A transformer in a computer's power supply has mains pins on one side and low-voltage pins on the other, in rows 22.5 mm apart. Between the rows lies the lower yoke of its core, a bar of MnZn ferrite. Ferrite conducts enough to count as metal, and we want 7 mm of insulation distance between the two sides. Design a cover that stops the yoke from bridging them.

Sizes are from the board's upper face and the yoke's middle. The yoke is 12.7 mm wide, 33 mm long and 5 mm high, with square edges, and its underside is 0.5 mm above the board. The coil former's two rails stand 7 mm either side of the middle. Its lower cheek lies across the yoke's top, 5.5 mm up. Core and former are already glued together, so the cover has to go on from below.

The surrounding air reaches 58 °C, and the mains side carries up to 311 V. Quantity: 200 a year, one per transformer.

With the ferrite bare, only 22.5 - 12.7 = 9.8 mm of the distance between the pin rows would count, and pads and tracks take their share of that. The yoke therefore gets an insulating trough round its underside and both flanks.

There is 0.5 mm below the yoke and 0.65 mm beside it, too little for a moulded cover. I use self-adhesive polyester film 0.1 mm thick, cut flat and folded warm over a form so that the flanks stay upright. Fitted, it is 12.9 mm wide and leaves 0.3 mm to the board and 0.55 mm to each rail.

The trough is 0.1 mm deeper than the yoke, because the folds have an inside radius of 0.1 mm and the ferrite's edges are square. Its flanks end level with the yoke's top, where the former's cheek begins.

It is 37 mm long, 2 mm past the yoke at each end. A path from the board round the film's end to the ferrite is longer by that much.

CAD program (build123d, mm):

```python
"""Transformer wrap. z = 0 is the yoke's top, 5.5 mm above the board; x and y run from the yoke's middle."""

from build123d import *

Z = Vector(0, 0, 1)
T, BEND_R = 1.21, 1.0  # 18 gauge sheet, inside radius
FILM = 0.1
EI33 = dict(e=(12.7, 33, 23.8), leg=9.7, window=(23.6, 19.2), yoke=5, seat=5.5, cheek=26, wall=0.9, rail=(6, 30), room=17.2, builds=(1.6, 0.3, 1.8, 0.9, 0.3))
WRAP_SPARE = 2  # a yoke's wrap runs on past its ends


def wall_y(y):
    """Sketch plane at this y: (x, z), facing -y."""
    return Plane.XZ.offset(-y)


def folded(plane, points, length, t=T, r=BEND_R):
    """Bent sheet: one face runs through the points on plane, and the metal lies to their left."""
    points = [Vector(p) for p in points]
    ways = [(b - a).normalized() for a, b in zip(points, points[1:])]
    lefts = [Z.cross(w) for w in ways]
    others = [p + (a + b) * (t / (1 + a.dot(b))) for p, a, b in zip(points, lefts[:1] + lefts, lefts + lefts[-1:])]
    section = Face(Wire.make_polygon(points + others[::-1]))
    for near, far, a, b in zip(points[1:], others[1:], ways, ways[1:]):
        for corner, radius in zip((near, far), (r + t, r) if a.cross(b).Z > 0 else (r, r + t)):
            section = section.fillet_2d(radius, [section.vertices().sort_by_distance(corner)[0]])
    return Solid.extrude(plane * section, plane.z_dir * length)


def yoke_wrap(e, yoke, **_):
    """Film round the underside and both flanks of a yoke: it keeps the ferrite from bridging mains and low voltage."""
    x = e[0] / 2 + FILM
    with BuildPart() as wrap:
        add(folded(wall_y(e[1] / 2 + WRAP_SPARE), [(-x, 0), (-x, -yoke - 2 * FILM), (x, -yoke - 2 * FILM), (x, 0)], e[1] + 2 * WRAP_SPARE, FILM, FILM))
    return wrap.part


result = yoke_wrap(**EI33)
```
